On top of a servo motor, this part carries the power socket and houses the lead connections. A lid will be drawn to suit it. Datum: centre of the motor's flat seat, x to the rear, z up.

- Seat 71 x 78 mm, with a seal ring between Ø58 and Ø64.
- Four M4 threads at (-18, ±18) and (11, ±23).
- To stay reachable: a lead slot, 34 x 18 over its rim, long side across, at x = 15; an M5 earth screw at (-4, 18).
- A Ø4 dowel in the seat at (-25.5, 0) must be kept from rising.
- Socket: faces forward, axis at z = 43.5, shoulder at x = -62, spigot Ø45.06 x 16, cross-dowel Ø4 from below at x = -54.
- A Ø43.4 contact carrier enters the socket from the rear.
- Height free above the seat: 90 mm.
- IP65, earthed through its joints.
- 2,000 a year.

The fitter needs open access to leads and carrier, yet the socket needs a full ring of metal round it. A joint sloping down 37° to the rear gives both: walls are about 60 mm high at the front and 8 mm at the back.

- A380 die casting suits the thin walls and the number. A slide forms the barrel. Foot, barrel and joint are milled, and these bare faces carry the earth.
- The box is about 68 mm square, with walls of 4 to 5.5 mm and a 4 mm floor. The foot covers the seal ring.
- The floor opening, about Ø53, leaves slot and earth screw free. Its front edge, at x = -25, overlaps the dowel.
- The barrel is bored to 45 mm for the spigot and to 44 mm behind it, which passes the carrier.
- Core pins of Ø5.5 hollow the thick corners beside the socket, where the casting would turn porous.
- Two blind M4 threads take the lid.

The model, in CadQuery:

```python
"""Connector base."""

import math
import cadquery as cq

STOCK = 0.5
DRAFT, CORE_DRAFT = 1.5, 3
LEAD_IN = 0.5
CLEARANCE = {3: 3.4, 4: 4.5, 5: 5.5, 6: 6.6}
PITCH = {3: 0.5, 4: 0.7, 5: 0.8, 6: 1, 12: 1.75}
BLIND = {3: (6.5, 8), 4: (8.5, 10), 5: (10, 13)}  # blind holes: depth of the thread and of the drill
BOX_SCREW_AT = ((-18, 18), (11, 23))
DOWEL_D, DOWEL_FIT = 4, 0.03  # ISO 2338, in holes reamed under size
BOX = 68
BOX_ROOM, BOX_FLOOR, BOX_OPENING = 58, 4, (53, 47)
SEAM_Z, SEAM_ANGLE = 34, 37  # the slanted joint between base and lid
BROW_X, BROW_W, BROW_Z = -46, 52, (31, 41)
BROW_CORE_AT, BROW_CORE_D, BROW_CORE_Z = (-34.5, 26), 5.5, 37  # a core pin in each thick corner
BROW_SLOT_AT, BROW_SLOT_Z = (-39.5, 22), 55  # and a shallower slot from it
SOCKET_Z, BARREL_D, BARREL_X = 43.5, 50, -62
WIRE_BORE = 44  # passes the contact carrier
LID_SCREW_X = -4
LID_SCREW_Y = 30.5
LID_BOSS = (16, 9)
SHELL_L = 22
SHELL_SPIGOT_D = 45
SHELL_SPIGOT_L = 16
SHELL_DOWEL_Z = 30


def tan(angle):
    return math.tan(math.radians(angle))


BOX_SCREWS = [(x, side * y) for x, y in BOX_SCREW_AT for side in (-1, 1)]
LID_SCREWS = [(LID_SCREW_X, side * LID_SCREW_Y) for side in (-1, 1)]
BROW_CORES = [(BROW_CORE_AT[0], side * BROW_CORE_AT[1]) for side in (-1, 1)]
SEAM = cq.Plane(origin=(0, 0, SEAM_Z), xDir=(1, 0, -tan(SEAM_ANGLE)), normal=(tan(SEAM_ANGLE), 0, 1))  # in the box
MOUTH_X = BARREL_X - SHELL_L  # in the box


def level(z):
    return cq.Workplane("XY", origin=(0, 0, z))


BOX_LEAN = 1  # twice the draft of the base's outer walls
SHELL_END, WIRE_BORE_END = SHELL_L + SHELL_SPIGOT_L, 58  # from the socket's mouth


def box_room(height):
    """The room inside the base, with a boss for a lid screw on each side."""
    sketch = (
        cq.Sketch()
        .rect(BOX_ROOM, BOX_ROOM)
        .push([(LID_SCREW_X - 1, side * BOX / 2) for side in (-1, 1)])
        .rect(LID_BOSS[0], 2 * LID_BOSS[1], mode="s")
        .reset()
        .vertices()
        .fillet(1.3)
        .reset()
    )
    floor = sketch.wires().val()
    ceiling = floor.offset2D(height * tan(1), "intersection")[0].moved(cq.Location((0, 0, height)))
    return cq.Workplane(obj=cq.Solid.makeLoft([floor, ceiling])).translate((0, 0, BOX_FLOOR))


def brow_slot(width, z):
    """The slot on the +y side, down from z."""
    (x1, y1), (x2, y2) = BROW_SLOT_AT, BROW_CORE_AT
    return (
        level(z)
        .center((x1 + x2) / 2, (y1 + y2) / 2)
        .slot2D(math.hypot(x2 - x1, y2 - y1) + width, width, math.degrees(math.atan2(y2 - y1, x2 - x1)))
        .extrude(BROW_SLOT_Z - z, taper=DRAFT)
    )


half, top = BOX / 2, SOCKET_Z + BARREL_D / 2 + 2
base = (
    level(-STOCK)
    .placeSketch(cq.Sketch().rect(BOX + 1, BOX + 1).vertices().fillet(1))
    .extrude(top, taper=BOX_LEAN / 2)
)

# The brow and the barrel of the socket
low, high = BROW_Z
brow = (
    cq.Workplane("YZ", origin=(-half + 0.2, 0, 0))
    .moveTo(0, (low + top) / 2)
    .rect(BOX, top - low)
    .workplane(offset=BROW_X + half - 0.2)
    .moveTo(0, (high + top - 0.3) / 2)
    .rect(BROW_W, top - 0.3 - high)
    .loft(ruled=True)
)
barrel = (
    cq.Workplane("YZ", origin=(-half + 1, 0, SOCKET_Z))
    .circle((BARREL_D + 0.6) / 2)
    .extrude(BARREL_X - STOCK + half - 1, taper=0.7)
)
base = base.union(brow).union(barrel)

# Faced at the bottom, the mouth of the barrel and the seam
envelope = (
    cq.Workplane("XZ")
    .polyline([(BARREL_X, 0), (SEAM_Z / tan(SEAM_ANGLE), 0), (BARREL_X, SEAM_Z - BARREL_X * tan(SEAM_ANGLE))])
    .close()
    .extrude(BOX, both=True)
)
base = base.intersect(envelope)

base = base.cut(box_room(top))
base = base.cut(level(top).pushPoints(BROW_CORES).circle(BROW_CORE_D / 2).extrude(BROW_CORE_Z - top, taper=DRAFT))
slot = brow_slot(BROW_CORE_D - 0.5, top)
base = base.cut(slot).cut(slot.mirror("XZ"))

depth = BOX_FLOOR + STOCK
opening = (
    level(-STOCK)
    .circle(BOX_OPENING[0] / 2)
    .extrude(depth, taper=-CORE_DRAFT)
    # the floor's front edge keeps the stator's dowel in
    .intersect(level(-STOCK).center(1.5, 0).rect(*BOX_OPENING).extrude(depth, taper=-CORE_DRAFT))
    .cut(level(-STOCK).pushPoints(BOX_SCREWS).circle(5.5).extrude(depth, taper=CORE_DRAFT))
)
base = base.cut(opening)

# The seat of the shell and the wire bore
seat = SHELL_SPIGOT_D / 2
socket = (
    cq.Workplane("XY", origin=(MOUTH_X, 0, SOCKET_Z))
    .polyline([
        (SHELL_L, 0),
        (SHELL_L, seat + LEAD_IN),
        (SHELL_L + LEAD_IN, seat),
        (SHELL_END + STOCK, seat),
        (SHELL_END + STOCK, WIRE_BORE / 2),
        (WIRE_BORE_END, WIRE_BORE / 2),
        (WIRE_BORE_END, 0),
    ])
    .close()
    .revolve(360, (0, 0, 0), (1, 0, 0))
)
base = base.cut(socket)

base = base.cut(level(0).center(MOUTH_X + SHELL_DOWEL_Z, 0).circle((DOWEL_D - DOWEL_FIT) / 2).extrude(SOCKET_Z))
base = base.cut(level(0).pushPoints(BOX_SCREWS).circle(CLEARANCE[4] / 2).extrude(BOX_FLOOR))
base = base.cut(cq.Workplane(SEAM).pushPoints(LID_SCREWS).circle(4 / 2).extrude(-BLIND[4][0]))
base = base.cut(cq.Workplane(SEAM).pushPoints(LID_SCREWS).circle((4 - PITCH[4]) / 2).extrude(-BLIND[4][1]))

result = base
```
